Four equal arms, in two pairs one above the other, draw a 19 kg brush deck along under a cleaning machine and let it rise and fall. Each joins two parallel 10 mm pins 200 mm apart, running in flanged polymer bushes 12 mm across outside and 8 mm long behind the flange. The lower two are also welded, by their inner faces, to two 22 mm cross tubes 45 and 135 mm from the frame's pins: the lift's lever turns them through the first tube, and the frame so made holds the deck sideways. The upper and lower arms' pins are 58 mm apart in height. If the lift jams, an arm sees 300 N up or down at its moving end; turning on carpet puts 95 N sideways there, and an obstacle up to 700 N along it. Dust and some damp are normal. With four in a machine, that is 1,600 a year.

Sideways load decides the thickness, because a flat link is weak that way. If one link had to take its 95 N alone over 200 mm, the 19 Nm would act on the section through the hole, 18 × 8 mm, and give 99 MPa. Up and down, 300 N makes at most 60 Nm, or 50 MPa on the full 30 × 8 mm. The 700 N along it are only 5 MPa at the hole.

So the link is 8 mm S355 plate, which also supports each bush over its whole length. The width of 30 mm leaves 9 mm of steel round the 12 mm holes and plenty of air between upper and lower links. The ends are round about the pins, so they swing without a corner.

The outline is laser-cut. The two holes are reamed, since pressed bushes need a truer bore than the laser leaves.

CAD program (FreeCAD, mm):

```python
"""Lift link."""

import FreeCAD as App
import Part
from FreeCAD import Vector

LINK = 200
LINK_W = 30
LINK_T = 8


def make_lift_link():
    r = LINK_W / 2
    outline = Part.Wire([
        Part.LineSegment(Vector(0, -LINK, -r), Vector(0, 0, -r)).toShape(),
        Part.Arc(Vector(0, 0, -r), Vector(0, r, 0), Vector(0, 0, r)).toShape(),
        Part.LineSegment(Vector(0, 0, r), Vector(0, -LINK, r)).toShape(),
        Part.Arc(Vector(0, -LINK, r), Vector(0, -LINK - r, 0), Vector(0, -LINK, -r)).toShape(),
    ])
    part = Part.Face(outline).extrude(Vector(LINK_T, 0, 0))
    holes = [Part.makeCylinder(12 / 2, LINK_T, Vector(0, y, 0), Vector(1, 0, 0)) for y in (0, -LINK)]
    return part.cut(holes)


result = make_lift_link()
Part.show(result)
```
